- Stands inside an instrument's base, in line with a post above the 1 mm top sheet and a rubber foot below the 1 mm floor, and carries the post's load from one to the other.
- Top sheet's underside to floor's upper face: 108 mm.
- From above comes the post's M6 stud, 14 mm beyond the sheet. Its thread stops 1.5 mm short of the sheet.
- From below comes the foot's M6 stud, 9 mm beyond the floor.
- Loads: 16 N down, and a bending moment of 5.6 N m that the top sheet can't take. The upper joint is tightened to 5 N m, the foot by hand.
- It must be held from turning while the post is tightened. 400 a year.

Hexagon bar already has the flats that a spanner needs, so the pillar is a 108 mm length of 14 mm aluminium 6061 with its ends faced, which keeps it light.

The upper joint must stay shut under 5.6 N m. Tightening an M6 to 5 N m gives about 4.2 kN. On a face 14 mm across with a 6.6 mm hole, that holds until 4,170 × (7² + 3.3²) / (4 × 7) = 8.9 N m.

The 6.6 mm mouth is 2 mm deep and swallows the last 1.5 mm of the post's stud, where the thread has run out. Otherwise the stud would jam before the faces meet. Thread follows down to 16 mm in a hole 19 mm deep, so the post engages 12 mm, twice its diameter, and the foot 7 mm. Both ends are alike, so the pillar can't go in upside down.

CAD program (CadQuery, mm):

```python
"""Pillar. Carries a post on from the deck to the bottom and its foot, so that the thin deck takes no moment"""

import math

import cadquery as cq

CLEAR = {3: 3.4, 4: 4.5, 5: 5.5, 6: 6.6}
PITCH = {3: 0.5, 4: 0.7, 5: 0.8, 6: 1}
TAP_DRILL = {d: d - pitch for d, pitch in PITCH.items()}
BASE_H = 110
SHEET = 1
POST_SCREW = 6
PILLAR_HEX, PILLAR_L, PILLAR_MOUTH, PILLAR_THREAD, PILLAR_HOLE = 14, BASE_H - 2 * SHEET, 2, 16, 19


pillar = cq.Workplane("XY").polygon(6, PILLAR_HEX / math.cos(math.pi / 6)).extrude(PILLAR_L)
for end in ("<Z", ">Z"):
    pillar = (
        pillar.faces(end)
        .workplane(origin=(0, 0, 0))
        .cboreHole(TAP_DRILL[POST_SCREW], POST_SCREW, PILLAR_THREAD, PILLAR_HOLE)
        .faces(end)
        .workplane(origin=(0, 0, 0))
        .hole(CLEAR[POST_SCREW], PILLAR_MOUTH)
    )

result = pillar
```
